- Keeps the free end of a long ball screw from whipping inside a hollow piston rod.
- Screw tip: 25 mm across, 20 mm long, between the 32 mm thread's shoulder and a 32 mm steel washer screwed to the end face.
- Rod: steel tube, bore 38.1 mm. It slides 350 mm along the part, plus 10 mm at each end, at 125 mm/s, and does not turn.
- The screw turns at up to 750 rpm.
- Side load is small: only what steadies the screw.
- Air and grease in the rod must get past as it moves.
- Annual quantity: 300.

The ring rubs inside a plain steel tube at π x 37.5 x 750 / 60,000 = 1.5 m/s with little grease, so it is acetal, which slides on steel without scoring it. It is turned from bar.

At 37.5 mm outside it has 0.3 mm all round in the rod: close enough to catch the screw, loose enough not to fight the rod's own guides.

The 24.9 mm bore presses onto the 25 mm tip, so the ring turns with the screw and wears on its outside. It is 19.6 mm long, 0.4 mm shorter than the tip. The washer therefore tightens on steel and does not squeeze the plastic.

Three notches in the rim, 1.9 mm deep, let air and grease past. Chamfers of 0.5 mm help it into the rod.

The model, in build123d:

```python
"""Tip support."""

import math
from build123d import *

EDGE = 0.5  # lead-in chamfer of seats, spigots and rings
SUPPORT_D, SUPPORT_BORE, SUPPORT_L, SUPPORT_VENT, SUPPORT_VENT_R = 37.5, 24.9, 19.6, 6.35, 20


def on_circle(d, angles):
    return [(d / 2 * math.cos(math.radians(a)), d / 2 * math.sin(math.radians(a))) for a in angles]


SUPPORT_VENTS = on_circle(2 * SUPPORT_VENT_R, range(0, 360, 120))


def chamfered(points):
    """A chain of (diameter, z) or (diameter, z, chamfer) corners, with the chamfers cut."""
    chain = []
    for k, (d, z, *size) in enumerate(points):
        if not size:
            chain.append((d, z))
            continue
        for other in (points[k - 1], points[(k + 1) % len(points)]):
            share = size[0] / math.hypot((other[0] - d) / 2, other[1] - z)
            chain.append((d + (other[0] - d) * share, z + (other[1] - z) * share))
    return chain


def half_section(*points):
    """The sketch of a turned piece, to be revolved about Z."""
    with BuildSketch(Plane.XZ) as sketch:
        with BuildLine():
            Polyline(*[(d / 2, z) for d, z in chamfered(points)], close=True)
        make_face()
    return sketch.sketch


def ring_section(bore, d, length, edge=EDGE):
    return half_section((bore, 0, edge), (d, 0, edge), (d, length, edge), (bore, length, edge))


with BuildPart() as support:
    revolve(ring_section(SUPPORT_BORE, SUPPORT_D, SUPPORT_L), Axis.Z)
    with Locations(*SUPPORT_VENTS):  # air and grease pass it
        Hole(SUPPORT_VENT / 2)

result = support.part
```
